This is half of a floor robot's outer wall, round the control end. Datum: the floor under the robot's middle; x runs toward this end, y across.

The frame inside reaches x 407.5, y ±327.5, corner radius 68. The other half ends at x 0, its outside faces 662 apart. The deck's top is at 202, and 30 must stay free below. Wheels of 150, axle at x 0, height 75, come off sideways; their hubs reach y ±337. The wall is lowered over them.

At height 47, M5 screws clamp it: x 125, 225, 320 on both sides; y 0, ±115, ±230 on the end. A 10 mm lead grommet is at x 145, +y.

On the end: 22 mm fittings at y 0, ±46, ±92 and 54 mm square pockets at ±157, height 162; M12 aerials at ±213, height 173. Lamps behind both corners, centred at 142, have lenses 29 high, from x 305 to y 231, glued on 5 mm laps or more. 200 a year.

A wall this long with only two curves is a job for one laser-cut sheet: 2 mm steel, 172 high, with both corners rolled to 68 outside. It clears the frame by at least 1.5 mm all round, so a welded frame still fits.

The wheel arches are open at the bottom, so the wall can drop past the projecting hubs. Their radius is 78, centred on the axle, and the 150 mm wheel comes out sideways with 3 mm to spare. Above each arch 49 mm of sheet remains, and there the two halves are butt-welded.

The lamp windows are 17 high and run round each corner, leaving 6 mm of lap for the glue. Panel holes are 22.3, aerial holes 12.3, and the pocket openings match their 54 mm squares.

The clamping screws are M5, but their holes are 6.6, to take up the frame's welding errors. All openings are cut flat, before rolling. The orange paint follows after welding.

The model, in build123d:

```python
"""Control skirt."""

import math
from functools import cache
from build123d import *

LENGTH, WIDTH, CORNER_R = 822, 662, 68
END_X, SIDE_Y = LENGTH / 2, WIDTH / 2
SKIN = 2  # sheet of skirt, deck and hood
CLEARANCE, DECK_TOP = 30, 202
AXLE_Z, ARCH_R = 75, 78
LIGHT_Z, LIGHT_H, LIGHT_X, LIGHT_Y = 142, 17, 311, 237  # the window runs from x on the side to y on the end
PANEL_Z, PANEL_HOLE, BUTTON_PITCH, SOCKET_Y = 162, 22.3, 46, 92
POCKET_Y = 157
POCKET_W = 54
POCKET_R = 3
AERIAL_Y = 213
AERIAL_Z = 173
AERIAL_HOLE = 12.3
BUMPER_Z = 47
RAIL_SCREW_X, RAIL_SCREW_Y, EDGE_LEAD_X, EDGE_LEAD_HOLE = (125, 225, 320), (-230, -115, 0, 115, 230), 145, 10
CLEAR = {3: 3.4, 4: 4.5, 5: 5.5, 6: 6.6, 8: 9, 10: 11}
SIDES = (1, -1)


def block(x0, x1, y0, y1, z0, z1, mode=Mode.ADD):
    """A box given by its faces."""
    with Locations(((x0 + x1) / 2, (y0 + y1) / 2, (z0 + z1) / 2)):
        Box(abs(x1 - x0), abs(y1 - y0), abs(z1 - z0), mode=mode)


def fold_line(path, t, radii, shift):
    """Lines and arcs along a bent strip, shift to the left of its middle. path: the middle's corners; radii: inside each bend."""
    path = [Vector(p) for p in path]
    ways = [(b - a).normalized() for a, b in zip(path, path[1:])]
    lefts = [Vector(-w.Y, w.X) for w in ways]
    edges, last = [], path[0] + lefts[0] * shift
    for k, radius in enumerate(radii):
        turn = math.atan2(ways[k].cross(ways[k + 1]).Z, ways[k].dot(ways[k + 1]))
        middle = math.copysign(radius + t / 2, turn)
        centre = path[k + 1] - ways[k] * middle * math.tan(turn / 2) + lefts[k] * middle
        a, b, c = (centre - left * (middle - shift) for left in (lefts[k], (lefts[k] + lefts[k + 1]).normalized(), lefts[k + 1]))
        edges += [Edge.make_line(last, a)] if (a - last).length > 1e-6 else []
        edges.append(Edge.make_three_point_arc(a, b, c))
        last = c
    return edges + [Edge.make_line(last, path[-1] + lefts[-1] * shift)]


def folded(plane, path, t, radii):
    """Section of a bent sheet piece, on the plane."""
    left, right = (fold_line(path, t, radii, s * t / 2) for s in SIDES)
    ends = [Edge.make_line(left[0] @ 0, right[0] @ 0), Edge.make_line(left[-1] @ 1, right[-1] @ 1)]
    return plane * Face(Wire(left + right + ends))


def cut_holes(places, steps, point=True):
    """Stepped holes that go down -z of each place: (diameter, depth) for each step, ending in the drill's point."""
    outline = [(0, 0)] + [(d / 2, -z) for (d, low), top in zip(steps, [0, *(z for _, z in steps)]) for z in (top, low)]
    outline.append((0, -steps[-1][1] - point * steps[-1][0] / 2 / math.tan(math.radians(59))))
    with Locations(*places):
        add(Solid.revolve(Face(Wire.make_polygon([(r, 0, z) for r, z in outline])), 360, Axis.Z), mode=Mode.SUBTRACT)


def through(places, d, thickness):
    cut_holes(places, [(d, thickness)], point=False)


def facing(point, way, x_dir=None):
    """A place whose z points the given way."""
    return Plane(point, x_dir or ((1, 0, 0) if abs(way[0]) < 0.5 else (0, way[0], 0)), way).location


def round_end(out, start):
    """Corners of a line round one end of the robot, so far outside the skirt."""
    return [(start, -SIDE_Y - out), (END_X + out, -SIDE_Y - out), (END_X + out, SIDE_Y + out), (start, SIDE_Y + out)]


def on_end(y, z, out=0):
    return facing((END_X + out, y, z), (1, 0, 0))


def rail_screws(out):
    return [facing((x, s * (SIDE_Y + out), BUMPER_Z), (0, s, 0)) for s in SIDES for x in RAIL_SCREW_X] + [on_end(y, BUMPER_Z, out) for y in RAIL_SCREW_Y]


def edge_lead(out):
    return facing((EDGE_LEAD_X, SIDE_Y + out, BUMPER_Z), (0, 1, 0))


SKIRT_FOLD = (Plane.XY.offset(CLEARANCE), round_end(-SKIN / 2, 0), SKIN, [CORNER_R - SKIN] * 2)


def skirt_half():
    """Both halves are welded into a ring, which the bumper rails clamp to the chassis' strips."""
    with BuildPart() as skirt:
        extrude(folded(*SKIRT_FOLD), DECK_TOP - CLEARANCE, (0, 0, 1))
        with BuildSketch(Plane.XZ):  # wheel arches
            SlotOverall(2 * (AXLE_Z + ARCH_R), 2 * ARCH_R, rotation=90)
        extrude(amount=WIDTH, both=True, mode=Mode.SUBTRACT)
        for s in SIDES:  # light windows
            block(LIGHT_X, LENGTH, s * LIGHT_Y, s * WIDTH, LIGHT_Z - LIGHT_H / 2, LIGHT_Z + LIGHT_H / 2, Mode.SUBTRACT)
        through(rail_screws(0), CLEAR[6], SKIN)
        through([edge_lead(0)], EDGE_LEAD_HOLE, SKIN)
    return skirt.part


@cache
def make_control_skirt():
    with BuildPart() as skirt:
        add(skirt_half())
        through([on_end(y, PANEL_Z) for y in (-SOCKET_Y, -BUTTON_PITCH, 0, BUTTON_PITCH, SOCKET_Y)], PANEL_HOLE, SKIN)
        through([on_end(s * AERIAL_Y, AERIAL_Z) for s in SIDES], AERIAL_HOLE, SKIN)
        with BuildSketch(Plane.YZ.offset(END_X)):
            with Locations(*[(s * POCKET_Y, PANEL_Z) for s in SIDES]):
                RectangleRounded(POCKET_W, POCKET_W, POCKET_R)
        extrude(amount=-SKIN, mode=Mode.SUBTRACT)
    return skirt.part


result = make_control_skirt()
```
